Background: a small round loudspeaker cabinet is hung by its back, and must not pass its vibration to the ring that carries it. The rig has 69 of them, and one rig is built a year.

Requirements for the back panel, measured from its centre:

- It closes a plastic pipe of 125 mm outside and 120 mm bore, is glued airtight, and centres itself.
- Two metal tubes of Ø10 mm pass through it at 20 mm to each side. They carry the mounting screws' clamping force and must never touch the panel. Their length is cut to suit the panel.
- A rubber pad of 60 × 30 mm bears on each face, round those tubes. The panel hangs between the two pads and carries the cabinet, about 1 kg.
- A cable terminal with an 8 mm body is glued in at (30, −30).

The panel should be stiff, well damped and easy to glue, and 69 pieces do not pay for a mould. Routed plywood suits all of that.

A rebate does the centring. The outer 5 mm is Ø125, flush with the pipe and seated on its end; the inner 4 mm is Ø119.8 and enters the 120 mm bore with 0.2 mm of play for glue. The panel is 9 mm thick in all.

The two holes for the tubes are Ø14, which leaves 2 mm all round. The panel can move on its rubber without meeting metal, and the pads still bear on wood round the pair of holes.

The terminal's 8 mm hole lies clear of the pads. Every cut is square to the face, so the router needs no special cutter. The panel is painted.

CAD program (CadQuery, mm):

```python
"""Enclosure back."""

import cadquery as cq

CAN_D = 125
CAN_WALL = 2.5
BACK_T = 9
PLY_LIP = 5
PLY_PLAY = 0.2
MOUNT_X = 20
MOUNTS = ((-MOUNT_X, 0), (MOUNT_X, 0))
BACK_HOLE = 14
TERMINAL_AT = (30, -30)
TERMINAL_HOLE = 8
CAN_BORE = CAN_D - 2 * CAN_WALL

lip = cq.Workplane("XY").circle(CAN_D / 2).extrude(-PLY_LIP)
plug = cq.Workplane("XY").circle((CAN_BORE - PLY_PLAY) / 2).extrude(-BACK_T)

result = (
    lip.union(plug)
    .pushPoints(MOUNTS)
    .circle(BACK_HOLE / 2)
    .cutThruAll()
    .pushPoints([TERMINAL_AT])
    .circle(TERMINAL_HOLE / 2)
    .cutThruAll()
)
```
